This is the skin of a posable hand, ten a year. It encloses a flat PLA mesh, 2 mm thick and full of pores of 2 to 3 mm, and must stay shut when that mesh is melted at 200 °C to heal it. Ten small clips of cured silicone already sit on the mesh's rim and reach the outer edge.

Datum: middle of the wrist's edge, z = 0 in the mesh's middle plane. The outline comes as a drawing: wrist 48 mm wide, middle fingertip at y = 160, mesh edge 2 mm inside it.

Two steel strips, 10 mm wide, grip the wrist on the centre line. The upper one's face is at z = 2.1 and reaches y = 15. The lower one's is at z = -2.0 and runs under the palm to y = 97, with a round end; the hand slides onto it from its tip.

Digits fold double at 10 mm mesh radius in 78 °C water. The palm shows a round emblem in relief, about 50 mm across, centred at (-2, 49.5).

The skin has to survive 200 °C, stretch in the fold and hold melt, so it is a soft platinum silicone, Shore 30 A, with graphite to help heat through. It doesn't stick to PLA, so it is cast round the mesh and through its pores, which tie the two faces together. Two milled plates are enough for ten a year.

It is 5 mm thick, 1.5 mm over each face of the mesh. The outer face then stretches 2.5/10 = 25% in the fold. At z = 2.5 the palm side is pressed 0.4 mm by the upper strip.

A seat in the back, 0.4 mm deep and 10.4 mm wide, locates the lower strip, which presses 0.1 mm into it. A 2 mm ramp at the wrist leads the strip in.

The emblem's ribs and pips stand 0.8 mm high on sloping flanks, so they leave the mould. Low struts join the pips, and a fine seam crosses the palm.

The part in CadQuery (millimetres):

```python
"""Jacket. Graphite-filled silicone, cast flat round the mesh and through its pores. With the spacers it is shut all round, so that no melt leaves while the mesh heals."""

import cadquery as cq
import math

MESH_T = 2
SKIN = 1.5  # silicone on each face of the mesh
HAND_T = MESH_T + 2 * SKIN
MARGIN = 2  # silicone round the edge of the mesh
MESH_RIM = 1  # closed rim round the grids
PALM_BAR, PALM_PORE = 2, 2
LEAST_PORE = 0.6  # a pore that the rim cuts below this share of its area is left shut
WRIST_W = 48
SEAT_DEPTH, SEAT_PLAY, SEAT_LEAD = 0.4, 0.2, 0.8  # the lower strip's seat along the back of wrist and palm, with a ramp at its mouth
SPACER_W, SPACER_GRIP, SPACER_SLOT, SPACER_LEAD = 3, 2, MESH_T - 0.2, 0.3
SPACER_H = HAND_T - 0.5  # spread by the mesh, it leaves 0.15 to each plate, the most by which a skin can come out thin
SPACERS_NEAR = {
    "palm": [(-16, 0), (16, 0), (-57, 55), (-43, 72), (34, 55)],
    "thumb": [(-77, 85)], "index": [(-37, 145)], "middle": [(-10, 151)], "ring": [(38, 136)], "little": [(50, 112)],
}
OUTLINE = [
    (-WRIST_W / 2, 0, 1), (-WRIST_W / 2, 12, 20), (-50.5, 42, 60), (-63, 67.5, 60),
    (-82, 91.5, 3.5), (-72, 97, 12), (-58, 91.5, 25),  # thumb
    (-40, 68, 4), (-32.5, 68, 4), (-31.5, 84, 60),
    (-37.5, 131, 60), (-37, 153, 5.3), (-25.5, 154.5, 5.3), (-19, 121, 100),  # index finger
    (-13.5, 99, 1.2), (-10.5, 99, 1.2),
    (-10.5, 140, 100), (-9, 160, 5.5), (3, 160, 5.5), (6.5, 134, 100),  # middle finger
    (7, 97.5, 1), (9.5, 97.5, 1), (18, 119, 100),
    (28, 148.5, 5.5), (40, 144.5, 5.5), (34.5, 118.5, 100),  # ring finger
    (25.5, 88, 0.9), (27.3, 87, 0.9),
    (46, 108.5, 40), (56.5, 118, 5.5), (65.5, 109.5, 5.5), (55.5, 95, 60),  # little finger
    (35, 69, 30), (33, 37, 50), (WRIST_W / 2, 14, 20), (WRIST_W / 2, 0, 1),
]
DIGITS = {  # root, way, bar, pore
    "thumb": ((-53, 68), -38, 1, 3),
    "index": ((-24, 102), -9, 3, 2),
    "middle": ((-2, 103), -1, 2, 3),
    "ring": ((20, 102), 18, 2, 2),
    "little": ((37, 86), 40, 1, 2),
}
ZONE_W, ZONE_L, ZONE_IN = 26, 70, 3  # each digit's own grid; it starts ZONE_IN inside the root
RELIEF_AT = (-2, 49.5)
RELIEF_H, RELIEF_FLANK = 0.8, 0.55
RELIEF = [
    [[(-24.5, 6), (-18.5, 9.5), (-13, 12.5)], [(-8.5, 13.5), (-6.5, 17.5), (-3.5, 21.5)], [(-0.5, 25), (-9, 23.5), (-16.5, 19), (-21.5, 13)]],
    [[(-25, -2.5), (-13, 2), (-8, 6)], [(-5, 10.5), (-11, 10), (-17.5, 7)], [(-25, 2.5)]],
    [[(-5, 12.5)], [(-3, 13), (0, 18.5)], [(4, 24), (-0.5, 20.5), (-3.5, 16)]],
    [[(-24.5, -6), (-13, -2), (-4, 4.5), (1.5, 11.5), (5.5, 18)], [(10.5, 21), (15, 17)], [(17.5, 10.5)], [(18.5, 11), (16, 18)],
     [(11, 22.5), (4, 18.5), (-0.5, 11.5), (-5.5, 4.5), (-14, -1)], [(-24.5, -5)]],
    [[(-16.5, -14), (-13, -20.5)], [(-5.5, -23), (1, -12), (5.5, -4.5)], [(11.5, 3), (3.5, -4), (-1, -11.5)], [(-6.5, -21.5), (-12, -19.5)], [(-15.5, -13.5)]],
    [[(-2, -24)], [(-0.5, -24.5), (4.5, -17)], [(8.5, -11), (14.5, -8), (19.5, -2.5)], [(25, 0.5)], [(24.5, 3.5), (19.5, 0.5), (14.5, -5)],
     [(8.5, -9), (12, -3), (17, 3)], [(23.5, 7)], [(23, 8.5), (16, 4.5), (10.5, -2), (6.5, -9.5), (3, -16.5)]],
    [[(4, -24.5), (12.5, -21.5), (18.5, -16.5), (22.5, -10.5)], [(24.5, -3.5), (20.5, -6), (16.5, -10.5)], [(10, -13.5), (7.5, -18.5)]],
]
PIPS = [(9, 13, 2.5), (8, 7.5, 2), (0.5, 2, 3.5), (-3, -4, 3), (-7, -11, 2.5), (-8, -16.5, 2.5), (-15, -7.5, 2)]
STRUT_W, STRUT_H, RIDGE_DRAFT = 1.6, 0.6, 35  # width at the foot
STRUTS = [
    [(11.5, 21), *(pip[:2] for pip in PIPS[:-1])], [(1, 12), PIPS[2][:2]], [PIPS[3][:2], PIPS[6][:2]], [PIPS[4][:2], (-15.5, -14)],
    [(-9, 14.5), (-8, 9)], [(-6.5, 9.5), (-3.5, 14)],
]
SEAM, SEAM_W, SEAM_H = [(-31, 70.5), (36, 73.5)], 0.8, 0.2  # a fine ridge across the palm
STRIP_W = 10
LOWER_JAW_TIP = 92  # centre of the lower strip's round end, 5 short of its tip; the strip runs on to the middle finger's root, and carries the hot hand, whose tips then droop 12 in air and 2.5 in water at most
UP = cq.Vector(0, 0, 1)


def flat_frame(root, way):
    """At the digit's root, with y along the digit."""
    return cq.Location((*root, 0), (0, 0, -way))


def rectangle(width, length):
    """A flat face, centred."""
    return cq.Face.makeFromWires(cq.Workplane().rect(width, length).val())


def bends():
    """Start, middle and end of the arc that rounds each corner of the hand."""
    arcs = []
    for before, (x, y, radius), after in zip(OUTLINE[-1:] + OUTLINE, OUTLINE, OUTLINE[1:] + OUTLINE[:1]):
        corner = cq.Vector(x, y)
        back = (cq.Vector(*before[:2]) - corner).normalized()
        onward = (cq.Vector(*after[:2]) - corner).normalized()
        half = back.getAngle(onward) / 2
        reach = radius / math.tan(half)
        middle = corner + (back + onward).normalized() * (radius / math.sin(half) - radius)
        arcs.append((corner + back * reach, middle, corner + onward * reach))
    return arcs


def outline(inset=0):
    """The flat hand, less inset all round."""
    arcs = bends()
    hand = cq.Workplane().moveTo(arcs[-1][2].x, arcs[-1][2].y)
    for start, middle, end in arcs:
        hand = hand.lineTo(start.x, start.y).threePointArc(middle, end)
    hand = hand.close()
    return hand.offset2D(-inset) if inset else hand


def own_part(face, frame, start):
    """What the digit has of a flat face, from start outward."""
    lane = rectangle(ZONE_W, ZONE_L).moved(frame * cq.Location((0, start + ZONE_L / 2, 0)))
    return max(face.intersect(lane).Faces(), key=lambda part: part.Area())


def pores_in(field, frame, bar, pore):
    """What crossing bars leave open of a field: with a bar or a pore on the centre line, whichever leaves more."""
    pitch, box = bar + pore, field.moved(frame.inverse).BoundingBox()
    reach = math.ceil(box.DiagonalLength / pitch)
    across, along = rectangle(2 * box.DiagonalLength, bar), rectangle(bar, 2 * box.DiagonalLength)
    rows = field.cut(*[across.moved(frame * cq.Location((0, box.ymin - bar / 2 + k * pitch, 0))) for k in range(1, reach)])
    kept = []
    for shift in (0, 0.5):
        grid = rows.cut(*[along.moved(frame * cq.Location(((k + shift) * pitch, box.center.y, 0))) for k in range(-reach, reach)])
        kept.append([face for face in grid.Faces() if face.Area() > LEAST_PORE * pore**2])
    return max(kept, key=lambda faces: sum(face.Area() for face in faces))


def pores():
    """The flat pores of each digit and of the palm."""
    inside = cq.Face.makeFromWires(outline(MARGIN + MESH_RIM).val())
    found, palm = [], inside
    for root, way, bar, pore in DIGITS.values():
        frame = flat_frame(root, way)
        found += pores_in(own_part(inside, frame, -ZONE_IN), frame, bar, pore)
        palm = palm.cut(own_part(inside, frame, -ZONE_IN - PALM_BAR))
    return found + pores_in(palm.Faces()[0], cq.Location(), PALM_BAR, PALM_PORE)


def make_mesh():
    """PLA skeleton, printed flat: that is the shape which it remembers."""
    plan = cq.Face.makeFromWires(outline(MARGIN).val()).cut(*pores()).Faces()[0]
    return cq.Solid.extrudeLinear(plan, cq.Vector(0, 0, MESH_T)).moved(cq.Location((0, 0, -MESH_T / 2)))


def make_spacer():
    """A U that is pushed over the mesh's rim; its back, x = 0, bears on the edge of the mould's pocket."""
    mouth, half = MARGIN + SPACER_GRIP, SPACER_SLOT / 2
    return (
        cq.Workplane()
        .polyline([(0, 0), (MARGIN, 0), (MARGIN, half), (mouth - SPACER_LEAD, half), (mouth, half + SPACER_LEAD), (mouth, SPACER_H / 2), (0, SPACER_H / 2)])
        .close()
        .extrude(SPACER_W)
        .mirror("XZ", union=True)
    )


def spacer_places():
    """Each spacer stands square on the nearest straight stretch of the hand's edge."""
    arcs, places = bends(), []
    sides = [(before[2], after[0]) for before, after in zip(arcs[-1:] + arcs, arcs)]
    for near in [cq.Vector(*point) for points in SPACERS_NEAR.values() for point in points]:
        feet = []
        for start, end in sides:
            way = (end - start).normalized()
            along = min(max((near - start).dot(way), 0), (end - start).Length)
            feet.append((start + way * along, way))
        foot, way = min(feet, key=lambda found: (found[0] - near).Length)
        inward = way.cross(UP)  # the outline runs clockwise
        places.append(cq.Location(cq.Plane(foot, inward, inward.cross(UP))) * cq.Location((0, 0, -SPACER_W / 2)))
    return places


def rib_section(rib, height, grow):
    """A rib's outline at a height above the palm, wider by grow all round."""
    points = [cq.Vector(*point) for run in rib for point in run]
    ways = [(b - a).normalized() for a, b in zip(points, points[1:] + points[:1])]
    grown = [point + (before + after).cross(UP).normalized() * grow for point, before, after in zip(points, ways[-1:] + ways, ways)]
    edges, first = [], 0
    for run in rib:
        last = first + len(run)
        edges.append(cq.Edge.makeSpline((grown + grown[:1])[first:last + 1]))
        first = last
    return cq.Wire.assembleEdges(edges).moved(cq.Location((*RELIEF_AT, HAND_T / 2 + height)))


def stroke(start, end, width, z):
    """A round-ended strip from point to point, at height z."""
    start, end = cq.Vector(*start), cq.Vector(*end)
    middle, way = (start + end) * 0.5, end - start
    return cq.Workplane(origin=(middle.x, middle.y, z)).slot2D(way.Length + width, width, math.degrees(math.atan2(way.y, way.x)))


def jacket_outside():
    palm = HAND_T / 2
    outside = outline().extrude(HAND_T).translate((0, 0, -HAND_T / 2))
    for rib in RELIEF:
        outside = outside.union(cq.Solid.makeLoft([rib_section(rib, 0, RELIEF_FLANK), rib_section(rib, RELIEF_H, 0)], True))
    for x, y, crest in PIPS:
        pip = cq.Solid.makeCone(crest / 2 + RELIEF_FLANK, crest / 2, RELIEF_H)
        outside = outside.union(pip.moved(cq.Location((RELIEF_AT[0] + x, RELIEF_AT[1] + y, palm))))
    for run in STRUTS:
        for start, end in zip(run, run[1:]):
            strut = stroke(start, end, STRUT_W, palm).extrude(STRUT_H, taper=RIDGE_DRAFT)
            outside = outside.union(strut.translate((*RELIEF_AT, 0)))
    outside = outside.union(stroke(*SEAM, SEAM_W, palm).extrude(SEAM_H, taper=RIDGE_DRAFT))
    seat = stroke((0, 0), (0, LOWER_JAW_TIP), STRIP_W + 2 * SEAT_PLAY, -HAND_T / 2).extrude(SEAT_DEPTH)
    ramp = (
        cq.Workplane("YZ", origin=(0, 0, SEAT_DEPTH - HAND_T / 2))
        .polyline([(0, 0), (MARGIN, 0), (0, SEAT_LEAD)])
        .close()
        .extrude(STRIP_W / 2 + SEAT_PLAY, both=True)
    )
    return outside.cut(seat).cut(ramp)


jacket, spacer = jacket_outside(), make_spacer().val()
for place in spacer_places():
    jacket = jacket.cut(cq.Workplane(obj=spacer.moved(place)))
jacket = jacket.cut(cq.Workplane(obj=make_mesh()))

result = jacket
```
